A small servo moves a wing's control surface through a rod that works in both push and pull, out in the wet under the wing. The servo arm is 1.5 mm thick, with a 1.95 mm hole; the pin on the surface's horn is 78.4 mm away when centred, in a plane 5.5 mm to the side of the arm's. On that pin sits a snap clevis with an M2 thread from 8 to 20 mm behind the pin, locked by a 1.6 mm nut, and the length must be adjustable at the clevis. If the surface jams, the servo pushes with 18 N. Two per aircraft, 6,000 a year.

Bent wire needs no fitting at the servo end: a Z-bend through the arm's hole cannot fall out once the rod is connected. I choose 1.8 mm stainless spring wire. It runs freely in the 1.95 mm hole and does not rust on wet grass. Before the M2 thread is rolled, the last 14 mm of the wire are ground to 1.7 mm, near the thread's pitch diameter; on the full 1.8 mm the thread would come out too thick for the lock nut.

The bend's step is 11 mm long. The arm sits in its middle, which brings the straight leg 5.5 mm sideways into the horn's plane. With 3.6 mm bends, 3.8 mm of the step stays straight for the 1.5 mm arm. An 8 mm tail keeps the rod in.

A jam gives 18 N × 5.5 mm = 99 N mm, or 173 MPa in the wire, low for spring steel. Over 78 mm the wire buckles only near 157 N.

The thread is 14 mm long. It fills 9 mm of the clevis, leaves 3 mm to screw in farther, and has room for the lock nut.

The part in build123d (millimetres):

```python
"""Pushrod. The Z-bend's step lies along x through the origin; the thread points to -y."""

import math
from build123d import *

HORN_R = 26
SERVO_V = 78
SERVO_W = -4.5
ARM_R = 13.5
ROD_D, ROD_BEND, ROD_STEP, ROD_TAIL, ROD_THREAD, ROD_THREAD_L = 1.8, 3.6, 11, 8, 2, 14  # M2 rolled thread
CLEVIS_FORK = 8
ROD_L = math.hypot(SERVO_V, HORN_R + SERVO_W - ARM_R)
ROD_END = ROD_L - CLEVIS_FORK - 3
UP = (Align.CENTER, Align.CENTER, Align.MIN)

half = ROD_STEP / 2
with BuildPart() as rod:
    with BuildLine() as path:
        FilletPolyline((-half, ROD_TAIL), (-half, 0), (half, 0), (half, -ROD_END), radius=ROD_BEND)
    with BuildSketch(Plane((-half, ROD_TAIL, 0), z_dir=(0, -1, 0))):
        Circle(ROD_D / 2)
    sweep(path=path.line)
    with Locations(Location((half, -ROD_END, 0), (-90, 0, 0))):
        Cylinder(ROD_THREAD / 2, ROD_THREAD_L, align=UP)

result = rod.part
```
